A swinging wheel arm, cut from 20 mm structural steel plate, needs a proper bearing housing where its pin passes. You design that housing; it goes into a 50 mm bore in the plate, centred on the plate's thickness.

It holds two flanged bronze bushes, one from each end: 25 mm bore, 32 mm outside, 20 mm long overall, with a flange 38 mm across and 4 mm thick. The flanges run between the two cheeks of a fork 48 mm apart and need a few tenths of play in all. The arm swings ±3° and loads the pin with up to 8.3 kN. The two bushes must line up after everything is joined. Three go into each robot, so 1,200 a year.

The fork sets the length: 48 − 2 × 4 leaves 40 mm, and 39.6 mm gives 0.4 mm of play. Each bush sits 16 mm deep, which leaves 7.6 mm between them.

The boss is welded into the arm, so it is S355 like the plate. It is turned from tube, as most of the bore is then already there. The outside is 49.9 mm, to slip into the 50 mm bore. It stands 9.8 mm out of the plate on each side, which gives a weld fillet room all round.

Welding pulls a bore out of round, so the 32 mm seat is finished only afterwards, in one pass for both bushes. The wall is 9 mm. One-millimetre chamfers lead the bushes in and still leave a flat face under their flanges.

CAD program (build123d, mm):

```python
"""Pivot boss."""

from functools import cache
from build123d import *

BOSS_D = 50
BOSS_L = 39.6
BUSH_D = 32


def section(profile):
    """The half section of a round piece, from (radius, height) corners."""
    with BuildSketch(Plane.XZ) as half:
        Polygon(*profile, align=None)
    return half.sketch


def turned(profile):
    with BuildPart() as piece:
        revolve(section(profile), Axis.Z)
    return piece.part


def sleeve(bore, d, z0, z1, edge=0.5):
    """The profile of a plain ring with broken edges."""
    a, b = bore / 2, d / 2
    return [(a + edge, z0), (b - edge, z0), (b, z0 + edge), (b, z1 - edge), (b - edge, z1), (a + edge, z1), (a, z1 - edge), (a, z0 + edge)]


BOSS = sleeve(BUSH_D, BOSS_D - 0.1, -BOSS_L / 2, BOSS_L / 2, 1)


@cache
def make_pivot_boss():
    return turned(BOSS)


result = make_pivot_boss()
```
